This link joins a robot's elbow to its rolling forearm. 400 a year. Datum: elbow axis along y (left), x forward, z up, mm.

- It swings between cheeks 116 apart, in a head of 71 inside radius whose front opening it should cover when the arm is stretched.
- Elbow gear, right: output face at y = −25, pilot 45, twelve M3 threads on a 54 circle.
- Bearing, left: 72 x 9, outer face at y = 56.
- Roll gear, on a line along x at z = 130: flange 80 x 22 with its back at x = 23, pilot 50, eight M3 screws on a 74 circle.
- Roll motor: 28 square, 84 long, front at x = −6, axis at y = −24, z = 100. Its bracket has two M3 screws at x = −20 and −36, y = −45, on a seat at z = 117.
- Elbow motor: 40 square, fixed across the head. With the arm folded, the two corners of its near side lie 70 and 52 from the elbow axis, 147° and 182° round from straight up toward the front.
- Top cover, from z = 118 up: M3 screws from below at x = −172, y = ±32, and one from above at x = 30, y = 0, on a pad at z = 178.5.
- An 11 mm harness comes in through the bearing, loops back to x = −186 and leaves through the roll gear. It must stay reachable.
- Loads: 68 N m at the elbow; 4.6 kN on its front or rear, 65 from the axis, through rubber strips 8 wide, 90 long at the front and 60 at the rear.

Two hollow bodies at right angles, with a cable way between them, make a shape that cores form well and cutters don't. So it is sand cast in A356 with 5 mm walls, heat treated, and milled at its seats.

The hub is 47 mm in radius and 111 mm wide, which leaves 2 mm at the left cheek. A 10 mm web inside takes the elbow gear's screws. An apron of 69 mm radius at the front covers the head's opening.

A neck joins hub and barrel. Its front has a milled groove for a rubber strip and its rear a cast notch, with 5 and 6 mm of metal behind them. The 4.6 kN presses with 6.4 MPa through the front's 8 x 90 mm strip, and with 9.6 MPa through the rear's, which is 60 long. The metal behind bears it in bending, and the rear is the worse. Taken as a beam 60 wide and, with the draft, 5.7 thick, resting on hub and barrel 42 apart, it sees 4600 x 42 / 4 = 48,300 N mm on 325 mm³, or 149 MPa. Sand-cast A356-T6 yields at about 165 MPa, so it holds, if only by a tenth; the neck's sides, left out of this sum, take a part of the load.

The barrel is an open tub, 106 mm wide, cut off at a milled seam at z = 118, so that motor, belt and harness loop can be reached from above. An 11 mm bulkhead carries the roll gear.

The part in FreeCAD (millimetres):

```python
"""Elbow block. J3 is the elbow's axis, J4 the forearm's roll axis."""

import math
import FreeCAD as App
import Part
from FreeCAD import Vector

ELBOW_OFFSET = 130
DRAFT, STOCK, LEAD_IN, N7 = 1, 2, 0.5, 0.03  # N7: what a bearing's seat lies under its size
PITCH = {3: 0.5, 4: 0.7}
CLEAR = {3: 3.4}
BOSS_D = 8.5
J3_BUFFER_W, J3_BUFFER_T = 8, 10
GAUGE_D, GAUGE_DEPTH = 4, 6
FIXTURE_D = 6.6  # holes by which a casting is screwed to its milling fixture
HEAD_FACE = 70
J3_STOP_Z = 65.5
J3_SEAT_X = 22
GUARD_NOTCH_X, GUARD_NOTCH_Z = -29, (56, 72)  # the floor of the cast notch in the neck that the rear strip runs into
J3_GAUGE = (58, 30)
HUB_R, HUB_HALF, APRON_R, APRON_END, ELBOW_WALL = 47, 56, 69, 147, 5
APRON_TIP_R = 6  # the apron's end is rounded to clear the J3 motor while the front strip is squeezed
APRON_WEB, ELBOW_FIXTURE = 6, [(55.3, a) for a in (50, 88, 126)]
ELBOW_NECK, NOSE_X, NOSE_R, NOSE_L, TAIL_X = (-37, 30), 48, 52, 8, -192
BARREL_HALF, BARREL_LOW, BARREL_SEAM, BARREL_BEVEL, TAIL_CORNER = 53, 79, 118, 11, 7
TAIL_SCREWS, TAIL_SEAT, NOSE_SCREW_X = [(-172, -32), (-172, 32)], 107, 30
BRACKET_SCREWS = [(-20, -45), (-36, -45)]
BARREL_MOUNT = (-62, 28, 96)
BARREL_EARTH, TAIL_MOUNT_X = (-132, -14, 96), -156  # the tail's tie holds the harness on the axis of J4
G17_D, G17_T, G17_CIRCLE, G17_COUNT, G17_SCREW, G17_PILOT = 80, 22, 74, 8, 3, 50
G17_OUT_D, G17_LENGTH, G17_OUT_CIRCLE, G17_OUT_COUNT, G17_OUT_PILOT = 64, 39, 54, 12, 45
WEB = 10
PILOT_H = 2.5
B6811_D, B6811_WIDTH = 72, 9
C3_T, C3_SPIGOT = 5, 6
UP, DOWN, AHEAD, LEFT = Vector(0, 0, 1), Vector(0, 0, -1), Vector(1, 0, 0), Vector(0, 1, 0)
FLIP, CENTRE = App.Placement(Vector(), App.Rotation(AHEAD, 180)), [(0, 0)]


def pos(x, y, z):
    return App.Placement(Vector(x, y, z), App.Rotation())


def facing(origin, z, x=None):
    """A frame at origin whose Z looks that way."""
    if x is None:
        x = LEFT if abs(z.x) > 1e-6 else AHEAD
    return App.Placement(origin, App.Rotation(x, z.cross(x), z, "ZXY"))


def polar(r, angle, centre=(0, 0)):
    return centre[0] + r * math.cos(math.radians(angle)), centre[1] + r * math.sin(math.radians(angle))


def clock(r, angle, centre=(0, 0)):
    """A point (x, z) of the side view; the angle runs from straight up toward the front."""
    return polar(r, 90 - angle, centre)


def ring(d, count, start=0):
    return [polar(d / 2, start + 360 * k / count) for k in range(count)]


def lean(height, angle=DRAFT):
    return height * math.tan(math.radians(angle))


def arc(r, start, end, centre=(0, 0)):
    """Three points of an arc between two clock angles."""
    return [Vector(*clock(r, a, centre), 0) for a in (start, (start + end) / 2, end)]


def loop(parts):
    """A closed wire through single points and arcs of three points, with straight lines between them."""
    edges = []
    for k, part in enumerate(parts):
        if len(part) == 3:
            edges.append(Part.Arc(*part).toShape())
        end, start = part[-1], parts[(k + 1) % len(parts)][0]
        if (start - end).Length > 1e-6:
            edges.append(Part.makeLine(end, start))
    return Part.Wire(edges)


def outline(points, radius=0):
    """A polygon with rounded corners; a point (x, y, r) has a radius of its own."""
    corners = []
    for k, (x, y, *own) in enumerate(points):
        p, r = Vector(x, y, 0), own[0] if own else radius
        if not r:
            corners.append([p])
            continue
        u = (Vector(*points[k - 1][:2], 0) - p).normalize()
        v = (Vector(*points[(k + 1) % len(points)][:2], 0) - p).normalize()
        half, middle = u.getAngle(v) / 2, (u + v).normalize()
        t = r / math.tan(half)
        corners.append([p + u * t, p + middle * (r / math.sin(half) - r), p + v * t])
    return loop(corners)


def panel(x0, x1, y0, y1, radius=0):
    return outline([(x0, y0), (x1, y0), (x1, y1), (x0, y1)], radius)


def across(profile, y0, y1):
    """Extrudes a side view from y0 to y1."""
    face = Part.Face(profile).rotated(Vector(), AHEAD, 90).translated(Vector(0, y0, 0))
    return face.extrude(Vector(0, y1 - y0, 0))


def upward(profile, z0, z1):
    """Extrudes a plan from z0 to z1."""
    return Part.Face(profile).translated(Vector(0, 0, z0)).extrude(Vector(0, 0, z1 - z0))


def rod_y(r, y0, y1):
    return Part.makeCylinder(r, y1 - y0, Vector(0, y0, 0), LEFT)


def rod_x(r, x0, x1):
    """A cylinder on the axis of J4."""
    return Part.makeCylinder(r, x1 - x0, Vector(x0, 0, ELBOW_OFFSET), AHEAD)


def parted(profile, half):
    """A side view drawn both ways from the parting at y = 0, with draft."""
    end = profile.makeOffset2D(-lean(half), 2).Wires[0].translated(Vector(0, 0, half))
    body = Part.makeLoft([profile, end], True, True)
    body = body.fuse(body.mirror(Vector(), UP)).removeSplitter()
    return body.rotated(Vector(), AHEAD, 90)


def turned(profile):
    """Revolves (diameter, z) points about Z."""
    points = [Vector(d / 2, 0, z) for d, z in profile]
    return Part.Face(Part.makePolygon(points + points[:1])).revolve(Vector(), UP, 360)


def placed(tool, at, points):
    return [tool.translated(Vector(*p, 0)).transformed(at.toMatrix()) for p in points]


def drilled(at, points, d, depth, through=True):
    depth += 0.3 * through
    return placed(Part.makeCylinder(d / 2, depth + 0.3, Vector(0, 0, -depth)), at, points)


def tapped(at, points, d, depth, through=False):
    if through:
        return drilled(at, points, d, depth)
    core, end = d - PITCH[d], depth + 3 * PITCH[d]
    tool = turned([(0, 0.3), (d, 0.3), (d, -depth), (core, -depth), (core, -end), (0, -end - 0.18 * core)])
    return placed(tool, at, points)


def seat(at, d, depth, through=False):
    """A fitting bore with a lead-in."""
    depth += 0.3 * through
    return placed(turned([(0, 0), (d + 2 * LEAD_IN, 0), (d, -LEAD_IN), (d, -depth), (0, -depth)]), at, CENTRE)


def faced(at, size, stock=STOCK + 2, points=CENTRE):
    """A milled face or pocket whose floor lies at at."""
    if isinstance(size, tuple):
        w, h, r = size
        tool = upward(panel(-w / 2, w / 2, -h / 2, h / 2, r), 0, stock)
    else:
        tool = Part.makeCylinder(size / 2, stock)
    return placed(tool, at, points)


J3_OUT = facing(Vector(0, C3_SPIGOT - HEAD_FACE, 0), LEFT)
BULKHEAD_X, BULKHEAD_T = NOSE_X - G17_T - G17_SCREW, C3_T + C3_SPIGOT
J4_GEAR = facing(Vector(BULKHEAD_X, 0, ELBOW_OFFSET), AHEAD, DOWN) * App.Placement(Vector(), App.Rotation(UP, 180 / G17_COUNT))
OUTPUT_FACE = J3_OUT * pos(0, 0, G17_LENGTH) * FLIP
BEARING_FACE = facing(Vector(0, HUB_HALF, 0), LEFT)
GAUGE_X, GAUGE_Z = clock(*J3_GAUGE)

NOSE_SEAT_R, NOSE_CAST_R = 48.5, 46  # the top cover lies on the milled seam and on one milled pad, and clears the raw nose by 2.5
ELBOW_CUTS = {
    "output face": faced(OUTPUT_FACE, G17_OUT_D + 3),
    "output screw seats": faced(J3_OUT * pos(0, 0, G17_LENGTH + WEB), G17_OUT_CIRCLE + 2 * G17_SCREW + 2),
    "output pilot": seat(OUTPUT_FACE, G17_OUT_PILOT, PILOT_H + 0.5),
    "output screws": drilled(OUTPUT_FACE, ring(G17_OUT_CIRCLE, G17_OUT_COUNT), CLEAR[G17_SCREW], WEB),
    "bearing face": faced(BEARING_FACE, B6811_D + 22),
    "bearing seat": seat(BEARING_FACE, B6811_D - N7, B6811_WIDTH),
    "J3 stop seat": faced(facing(Vector(J3_SEAT_X, 0, J3_STOP_Z), AHEAD), (2 * HUB_HALF + 8, J3_BUFFER_W + 5, 4.3), J3_BUFFER_T + 6),
    "J3 gauge hole": drilled(facing(Vector(GAUGE_X, HUB_HALF - 1, GAUGE_Z), LEFT), CENTRE, GAUGE_D, GAUGE_DEPTH, False),
    "fixture holes": drilled(facing(Vector(0, APRON_WEB / 2, 0), LEFT, UP), [polar(*hole) for hole in ELBOW_FIXTURE], FIXTURE_D, APRON_WEB),
    "earth screw": tapped(pos(*BARREL_EARTH), CENTRE, 4, 8),
    "earth seat": faced(pos(*BARREL_EARTH), 20, STOCK + 1),
    "nose": faced(facing(Vector(NOSE_X, 0, ELBOW_OFFSET), AHEAD), (130, 130, 10)),
    "gear room": faced(J4_GEAR, G17_D + 2, NOSE_X - BULKHEAD_X),
    "gear pilot": seat(J4_GEAR, G17_PILOT, BULKHEAD_T + 1, True),
    "gear screws": tapped(J4_GEAR, ring(G17_CIRCLE, G17_COUNT), G17_SCREW, BULKHEAD_T + 1, True),
    "seam": faced(pos(-96, 0, BARREL_SEAM), (212, 2 * BARREL_HALF + 22, 10)),
    "seam beside the nose": faced(pos(NOSE_X - NOSE_L - 20, 0, BARREL_SEAM), (40, 14, 5.1), points=[(0, s * (NOSE_CAST_R + 8)) for s in (1, -1)]),
    "nose screw seat": faced(pos(NOSE_SCREW_X, 0, ELBOW_OFFSET + NOSE_SEAT_R), 14),
    "bracket seat": faced(pos(-32, -41, BARREL_SEAM - 1), (56, 19, 5), 2),
    "bracket screws": tapped(pos(0, 0, BARREL_SEAM - 1), BRACKET_SCREWS, 3, 7),
    "barrel tie mount screw": tapped(pos(*BARREL_MOUNT), CENTRE, 3, 7),
    "tail tie mount screw": tapped(pos(TAIL_MOUNT_X, 0, BARREL_SEAM), CENTRE, 3, 7),
    "nose screw": tapped(pos(NOSE_SCREW_X, 0, ELBOW_OFFSET + NOSE_SEAT_R), CENTRE, 3, NOSE_SEAT_R - G17_D / 2 - 1, True),
    "tail screw seats": drilled(facing(Vector(0, 0, BARREL_LOW), DOWN), TAIL_SCREWS, 6.5, TAIL_SEAT - BARREL_LOW, False),
    "tail screws": drilled(pos(0, 0, BARREL_SEAM), TAIL_SCREWS, CLEAR[3], BARREL_SEAM - TAIL_SEAT),
}


def barrel_tub(inset=0):
    """The lower part of the barrel, bevelled along its bottom; with an inset, the room in it."""
    low, half, tail = BARREL_LOW + inset, BARREL_HALF - inset, TAIL_X + inset
    front = BULKHEAD_X - BULKHEAD_T if inset else NOSE_X + STOCK
    tub = parted(outline([(front, low), (front, ELBOW_OFFSET), (tail, ELBOW_OFFSET), (tail, low + 9), (-120, low)]), half)
    corners = [e for e in tub.Edges if e.CenterOfMass.x < tail + 2 and abs(e.CenterOfMass.y) > half - 0.1]
    tub = tub.makeFillet(TAIL_CORNER - inset, corners)
    bevel = BARREL_BEVEL - 0.6 * inset
    top = BARREL_SEAM + STOCK + bool(inset)
    right = [(half + 5, top), (half + 5, low + bevel + 5), (half - bevel - 5, low - 5)]
    section = right + [(-y, z) for y, z in reversed(right)]
    points = [Vector(-200, y, z) for y, z in section]
    return tub.common(Part.Face(Part.makePolygon(points + points[:1])).extrude(Vector(260, 0, 0)))


def elbow_outside():
    (rear, front), (low, high) = ELBOW_NECK, GUARD_NOTCH_Z
    neck = outline([
        (rear, 0), (front, 0), (front, BARREL_LOW - 7), (NOSE_X - 2, BARREL_LOW + 1), (NOSE_X - 2, BARREL_SEAM - 5), (rear, BARREL_SEAM - 5),
        (rear, high), (GUARD_NOTCH_X, high, 2), (GUARD_NOTCH_X, low, 2), (rear, low - lean(GUARD_NOTCH_X - rear, 30)),
    ])
    tip = APRON_END - math.degrees(math.asin(APRON_TIP_R / (APRON_R - APRON_TIP_R)))
    hub = loop([
        arc(HUB_R, APRON_END, 360 + 20),
        arc(APRON_R, 20, tip),
        arc(APRON_TIP_R, tip, APRON_END + 90, clock(APRON_R - APRON_TIP_R, tip)),
    ])
    boss_r, boss_h = B6811_D / 2 + 8, HUB_HALF + STOCK
    return parted(hub, HUB_HALF - 1).multiFuse([
        parted(neck, BARREL_HALF - 1),
        barrel_tub(),
        Part.makeCone(boss_r, boss_r - lean(boss_h), boss_h, Vector(), LEFT),
        rod_x(NOSE_R, NOSE_X - NOSE_L, NOSE_X + 1.5),
        rod_x(NOSE_CAST_R, BULKHEAD_X - BULKHEAD_T, NOSE_X - NOSE_L),
        Part.makeCylinder(BOSS_D / 2, NOSE_SEAT_R + STOCK, Vector(NOSE_SCREW_X, 0, ELBOW_OFFSET)),
    ]).removeSplitter()


def apron_room():
    start, end, r = 40, APRON_END - 11, 4
    inner, outer = HUB_R, APRON_R - ELBOW_WALL - 0.5
    i = math.degrees(math.asin(r / (inner + r)))
    o = math.degrees(math.asin(r / (outer - r)))
    return loop([
        arc(outer, start + o, end - o),
        arc(r, end - o, end + 90, clock(outer - r, end - o)),
        arc(r, end + 90, end + 180 - i, clock(inner + r, end - i)),
        arc(inner, end - i, start + i),
        arc(r, start + 180 + i, start + 270, clock(inner + r, start + i)),
        arc(r, start - 90, start + o, clock(outer - r, start + o)),
    ])


def post(r, x, y, top, taper=0):
    """A boss that stands on the barrel's floor."""
    height = top - BARREL_LOW
    if taper:
        return Part.makeCone(r, r - lean(height, taper), height, Vector(x, y, BARREL_LOW))
    return Part.makeCylinder(r, height, Vector(x, y, BARREL_LOW))


def elbow_casting():
    web, rear, front = J3_OUT.Base.y + G17_LENGTH, GUARD_NOTCH_X + ELBOW_WALL + 1, J3_SEAT_X - ELBOW_WALL
    half = BARREL_HALF - ELBOW_WALL
    passage = outline([(rear, 42), (-14, HUB_R + 1), (10, HUB_R + 1), (front, 45), (front, BARREL_LOW), (10, BARREL_LOW + 2), (10, BARREL_SEAM - 8), (rear, BARREL_SEAM - 8)], 3)
    room = barrel_tub(ELBOW_WALL).multiFuse([
        across(passage, 1 - half, half - 1),
        across(panel(-22, 16, 0, HUB_R + 10), web + WEB + STOCK + 1, HUB_HALF - B6811_WIDTH - 5),
        rod_y(G17_D / 2 + 2, -HEAD_FACE, web - STOCK),
        rod_y(HUB_R - ELBOW_WALL - 1, web + WEB + STOCK, HUB_HALF - B6811_WIDTH - 3),
        rod_y(B6811_D / 2 - 3, 0, HEAD_FACE),
        *(across(apron_room(), s * APRON_WEB / 2, s * HEAD_FACE) for s in (1, -1)),
        rod_x(G17_PILOT / 2 - STOCK, 0, NOSE_X),
        rod_x(G17_D / 2 + 1 - STOCK, BULKHEAD_X + STOCK, NOSE_X + 10),
    ]).removeSplitter()
    room = room.cut([
        upward(panel(-44, -12, -BARREL_HALF, -41, 2), BARREL_SEAM - 13, BARREL_SEAM + 2),
        post(5.5, *BARREL_MOUNT, 3),
        post(8, *BARREL_EARTH[:2], BARREL_EARTH[2] + STOCK, 3),
        *(post(6.5, x, y, BARREL_SEAM + STOCK) for x, y in [*TAIL_SCREWS, (TAIL_MOUNT_X, 0)]),
    ])
    return elbow_outside().cut(room).removeSplitter()


block = elbow_casting()
for tools in ELBOW_CUTS.values():
    block = block.cut(tools)

result = block.removeSplitter()
Part.show(result)
```
